Design one panel of a router table that holds flat work by vacuum. It drops between two metal strips 300 mm apart, flush with their tops 25 mm above the supports. Panels follow each other at 1,060 mm. Supports reach 27.5 mm under each long edge and at least 30 mm under each end. From the panel's centre, M5 threads lie at ±128 mm across and at 0, ±240 and ±480 mm along. Suction arrives 220 mm along from the centre, through a rubber seal that needs a 33 mm hole. Users lay 7 mm foam cord round the work to seal any outline. The vacuum is 0.8 bar. Up to 5,000 N of stock may rest on one panel. The hall's temperature swings by 20 K, and cutters will sometimes touch the surface. 24 per machine, 720 a year.

A cutter that strays should meet something soft, so I rout the panel from 25 mm PVC sheet. PVC of this length grows about 1.2 mm in 20 K. I make the panel 1.5 mm smaller than its bay each way and give the M5 screws 6.6 mm holes.

Grooves 6 mm wide and 5 mm deep cross at 40 mm pitch, in 7 × 25 cells. They spread the vacuum and take the cord, which is squeezed from 7 to 5 mm. The port lies on a cross groove. The screw holes fall inside cells, clear of the grooves, and their heads sit in bores 12 mm deep, out of the cutter's way.

Under the grooves 20 mm remain. With 5,000 N over the 245 mm clear span, bending is 5,000 × 245 / 8 on 1,058 × 20² / 6, about 2 MPa.

CAD program (build123d, mm):

```python
"""Vacuum panel."""

from build123d import *

CLEAR = {3: 3.4, 4: 4.5, 5: 5.5, 6: 6.6, 8: 9, 10: 11, 12: 13.5, 16: 17.5}  # ISO 273
TABLE_T = 25
LANE_PITCH = 345
PANEL_L = 1060
PANEL_SCREWS, PANEL_SCREW_ROWS, PANEL_BORE, PANEL_SINK = (256, 240), 5, 13, 12
PANEL_PLAY = 1.5  # the PVC grows 1.2 in 20 K
STRIP_W = 45
PANEL_W = LANE_PITCH - STRIP_W
GRID_PITCH, GRID_CELLS, GROOVE_W, GROOVE_DEEP = 40, (7, 25), 6, 5  # the work squeezes a 7 mm foam cord in the grooves by 29%
PORT_AT = (0, 220)
PORT_D = 33
UP = Rot(0, 0, 0)
STANDS, HANGS = (Align.CENTER, Align.CENTER, Align.MIN), (Align.CENTER, Align.CENTER, Align.MAX)


def row(count, pitch, middle=0):
    return [middle + (k - (count - 1) / 2) * pitch for k in range(count)]


def at(points, z=0, way=UP):
    """Places at (x, y) on the height z, or at (x, y, z), each looking out along way."""
    return [Pos(*p, *[z][len(p) - 2:]) * way for p in points]


def drill(places, d, depth):
    with Locations(*places):
        Cylinder(d / 2, depth, align=HANGS, mode=Mode.SUBTRACT)


PANEL_HOLES = [(x, y) for x in row(2, PANEL_SCREWS[0]) for y in row(PANEL_SCREW_ROWS, PANEL_SCREWS[1])]

across, along = GRID_CELLS
with BuildPart() as panel:
    Box(PANEL_W - PANEL_PLAY, PANEL_L - PANEL_PLAY, TABLE_T, align=STANDS)
    with BuildSketch(Plane.XY.offset(TABLE_T)):  # grooves for the vacuum and its sealing cord
        RectangleRounded(across * GRID_PITCH + GROOVE_W, along * GRID_PITCH + GROOVE_W, GROOVE_W / 2)
        with GridLocations(GRID_PITCH, GRID_PITCH, across, along):
            Rectangle(GRID_PITCH - GROOVE_W, GRID_PITCH - GROOVE_W, mode=Mode.SUBTRACT)
    extrude(amount=-GROOVE_DEEP, mode=Mode.SUBTRACT)
    drill(at([PORT_AT], TABLE_T), PORT_D, TABLE_T)
    drill(at(PANEL_HOLES, TABLE_T), CLEAR[6], TABLE_T)  # a size up on their M5 screws, to let the panel grow
    drill(at(PANEL_HOLES, TABLE_T), PANEL_BORE, PANEL_SINK)

result = panel.part
```
